The output shaft of a 180 degree air actuator is driven by a rack. Positions run along the shaft from the rack's mid-plane, output positive.

- Rack: module 1, 20 degrees, 14 mm wide, pitch line 6.4 mm from the shaft axis; 18.85 mm of travel gives 180 degrees
- Total tooth play 0.1 mm, shared equally with the rack
- Bearings: 8 × 16 × 5 from −18.5 to −13.5, and 8 × 19 × 6 from 15.5 to 21.5; the shaft is pushed into the rear one at assembly, the front one goes on first
- A stop lever sits from 7.5 to 15; its bore is 10 H7 with a flat 4.2 mm from the axis, toward the keyway, and a 90 degree countersink to 10.6 mm at both ends; it must not rock under blows from both directions
- Output 8 g6 to 47.5; key 3 × 3 × 16 centred at 35
- Torque 3.8 N m from the rack; at each stop the lever takes 7.4 N m, of which 3.6 comes from the load through the key
- The grinding shop does round and flat surfaces only

Pinion and shaft are one piece of 42CrMo4, because a 10.3 mm root circle leaves little room for a separate gear on an 8 mm shaft. At the keyway 3.8 N m gives about 81 MPa of shear on the 6.2 mm circle that remains.

The travel fixes a pitch radius of 6 mm and so 12 teeth; the rack's line sets a shift of +0.4, which also avoids undercut. The collar beside the teeth is 10 mm, below the roots, so the hob runs out. The teeth are hardened and left unground.

Journals, lever seat and flat are ground between centres, and undercuts 1 mm wide give the wheel its run-out on the round surfaces. The flat has none, as it lies 0.635 mm deeper than the undercut beside the teeth. It ends at 7.7, 0.2 mm from the teeth, and the wheel's corner there must be dressed to a radius of 0.2 mm or less: its fillet then ends by 7.9, and the countersink in the lever's bore clears the flat's edges up to 7.95. The rear journal is 7.992 mm and slides into its bearing. The front one is 8.004 and grips.

The lever's seat is 10.03 mm, with its flat at 4.215. Both press by 0.015 mm a side, so blows from either direction find no play. A 15 degree lead starts the press.

The model, in FreeCAD:

```python
"""Pinion shaft. Along Z with the output upward and the keyway toward +X; the origin is the pinion's middle."""

import math
import FreeCAD as App
import Part
from FreeCAD import Vector

MODULE, TEETH, PRESSURE_ANGLE = 1, 12, 20
SHIFT = 0.4
BACKLASH = 0.05  # on each of the two
PINION_W = 15
PITCH_R = MODULE * TEETH / 2
TOOTH_PITCH = math.pi * MODULE
RACK_LINE = PITCH_R + SHIFT * MODULE  # the rack's pitch line, from the shaft's axis
TIP_R = RACK_LINE + MODULE
ROOT_R = RACK_LINE - 1.25 * MODULE
DRILL_POINT = 140
LEAD_IN = 0.3
SIDE = 41
REAR_WALL = 2  # behind the rear bearing
REAR_BEARING_W = 5
FRONT_BEARING_W = 6
REAR_SEAT_Y = -SIDE / 2 + REAR_WALL
FRONT_BEARING_Y = 15.5
SHAFT_D = 8
REAR_JOURNAL_D = SHAFT_D - 0.008  # 8 g5, sliding
FRONT_JOURNAL_D = SHAFT_D + 0.004  # 8 k5, tight
OUTPUT_D = SHAFT_D - 0.01  # 8 g6
COLLAR_D = 10  # under the tooth roots, so that the hob runs out
STOPPER_FLAT = 4.2  # in the stopper's bore, in line with the keyway
STOPPER_GRIP = 0.015  # a side, on round and flat alike, so that the blows at the two ends can't rock the stopper
STOPPER_SEAT_D, SEAT_FLAT = COLLAR_D + 2 * STOPPER_GRIP, STOPPER_FLAT + STOPPER_GRIP  # both ground
PRESS_LEAD, PRESS_LEAD_ANGLE = 0.5, 15
SHAFT_SUNK = 1.4
SHAFT_OUT = 27  # beyond the output face
SHAFT_REAR_Y, SHAFT_TIP_Y = SHAFT_SUNK - SIDE / 2, SIDE / 2 + SHAFT_OUT
UNDERCUT_D, SEAT_UNDERCUT_D, UNDERCUT_W = 7.7, 9.7, 1  # run-outs for the grinding wheel
COLLAR_FROM, COLLAR_TO = REAR_SEAT_Y + REAR_BEARING_W, FRONT_BEARING_Y
FLAT_FROM = PINION_W / 2 + 0.2
JOURNAL_TO = FRONT_BEARING_Y + FRONT_BEARING_W + 0.5
TIP_CHAMFER = 0.5
CENTRE_D, CENTRE_MOUTH = 3.3, 3.9
CENTRE_DEPTH = 4
KEY_W, KEY_L, KEYWAY_DEPTH, KEY_Y = 3, 16, 1.8, 35  # DIN 6885 A
KEYWAY_W = KEY_W - 0.02  # 3 P9
ORIGIN, X_AXIS, Z_AXIS = Vector(0, 0, 0), Vector(1, 0, 0), Vector(0, 0, 1)


def tan(degrees):
    return math.tan(math.radians(degrees))


def point_length(d):
    return d / 2 / tan(DRILL_POINT / 2)


def turned(*outline):
    """A solid of revolution about Z from (radius, z) corners."""
    points = [Vector(r, 0, z) for r, z in outline]
    return Part.Face(Part.makePolygon(points + points[:1])).revolve(ORIGIN, Z_AXIS, 360)


def drilled(d, depth):
    """A blind hole down from z = 0, with the drill's point."""
    return turned((0, 0), (0, -depth - point_length(d)), (d / 2, -depth), (d / 2, 0))


def spline(points):
    curve = Part.BSplineCurve()
    curve.interpolate(points)
    return curve.toShape()


def tooth_gap():
    """One gap of the pinion, on +X: two involute flanks and a round root."""
    base_r = PITCH_R * math.cos(math.radians(PRESSURE_ANGLE))
    gap = TOOTH_PITCH / 2 - 2 * SHIFT * MODULE * tan(PRESSURE_ANGLE) + BACKLASH

    def involute(r):
        return math.tan(math.acos(base_r / r)) - math.acos(base_r / r)

    def flank_point(r):
        angle = gap / (2 * PITCH_R) + involute(r) - involute(PITCH_R)
        return Vector(r * math.cos(angle), r * math.sin(angle), 0)

    upper = [flank_point(base_r + (TIP_R + 0.1 - base_r) * k / 6) for k in range(7)]
    lower = [Vector(p.x, -p.y, 0) for p in upper]
    outside = Part.makePolygon([upper[-1], Vector(TIP_R + MODULE, 0, 0), lower[-1]])
    root = Part.Arc(upper[0], Vector(ROOT_R, 0, 0), lower[0]).toShape()
    return Part.Face(Part.Wire([spline(upper)] + outside.Edges + [spline(lower), root]))


def keyway():
    x, r = SHAFT_D / 2, KEYWAY_W / 2
    low, high = KEY_Y - KEY_L / 2, KEY_Y + KEY_L / 2
    a, b = Vector(x, -r, low + r), Vector(x, r, low + r)
    c, d = Vector(x, r, high - r), Vector(x, -r, high - r)
    slot = Part.Wire([
        Part.Arc(a, Vector(x, 0, low), b).toShape(),
        Part.LineSegment(b, c).toShape(),
        Part.Arc(c, Vector(x, 0, high), d).toShape(),
        Part.LineSegment(d, a).toShape(),
    ])
    return Part.Face(slot).extrude(Vector(-KEYWAY_DEPTH, 0, 0))


shaft = turned(
    (0, SHAFT_REAR_Y), (REAR_JOURNAL_D / 2 - LEAD_IN, SHAFT_REAR_Y), (REAR_JOURNAL_D / 2, SHAFT_REAR_Y + LEAD_IN),
    (REAR_JOURNAL_D / 2, COLLAR_FROM - UNDERCUT_W), (UNDERCUT_D / 2, COLLAR_FROM - UNDERCUT_W),
    (UNDERCUT_D / 2, COLLAR_FROM), (COLLAR_D / 2, COLLAR_FROM), (COLLAR_D / 2, -PINION_W / 2),
    (TIP_R - TIP_CHAMFER, -PINION_W / 2), (TIP_R, TIP_CHAMFER - PINION_W / 2),
    (TIP_R, PINION_W / 2 - TIP_CHAMFER), (TIP_R - TIP_CHAMFER, PINION_W / 2),
    (SEAT_UNDERCUT_D / 2, PINION_W / 2), (SEAT_UNDERCUT_D / 2, PINION_W / 2 + UNDERCUT_W),
    (STOPPER_SEAT_D / 2, PINION_W / 2 + UNDERCUT_W), (STOPPER_SEAT_D / 2, COLLAR_TO - PRESS_LEAD),
    (STOPPER_SEAT_D / 2 - PRESS_LEAD * tan(PRESS_LEAD_ANGLE), COLLAR_TO), (UNDERCUT_D / 2, COLLAR_TO),
    (UNDERCUT_D / 2, COLLAR_TO + UNDERCUT_W), (FRONT_JOURNAL_D / 2, COLLAR_TO + UNDERCUT_W),
    (FRONT_JOURNAL_D / 2, JOURNAL_TO), (OUTPUT_D / 2, JOURNAL_TO),
    (OUTPUT_D / 2, SHAFT_TIP_Y - TIP_CHAMFER), (OUTPUT_D / 2 - TIP_CHAMFER, SHAFT_TIP_Y), (0, SHAFT_TIP_Y))

shaft = shaft.cut(Part.makeBox(COLLAR_D, COLLAR_D, COLLAR_TO - FLAT_FROM, Vector(SEAT_FLAT, -COLLAR_D / 2, FLAT_FROM)))

gap = tooth_gap().translated(Vector(0, 0, -PINION_W / 2)).extrude(Vector(0, 0, PINION_W))
shaft = shaft.cut([gap.rotated(ORIGIN, Z_AXIS, 360 * i / TEETH) for i in range(TEETH)])

shaft = shaft.cut(keyway())

# 60 degree centres
mouth_depth = CENTRE_MOUTH / 2 / tan(30)
mouth = Part.makeCone(0, CENTRE_MOUTH / 2, mouth_depth, Vector(0, 0, -mouth_depth))
centre = drilled(CENTRE_D, CENTRE_DEPTH).fuse(mouth)
shaft = shaft.cut(centre.translated(Vector(0, 0, SHAFT_TIP_Y)))
shaft = shaft.cut(centre.rotated(ORIGIN, X_AXIS, 180).translated(Vector(0, 0, SHAFT_REAR_Y)))

result = shaft
Part.show(result)
```
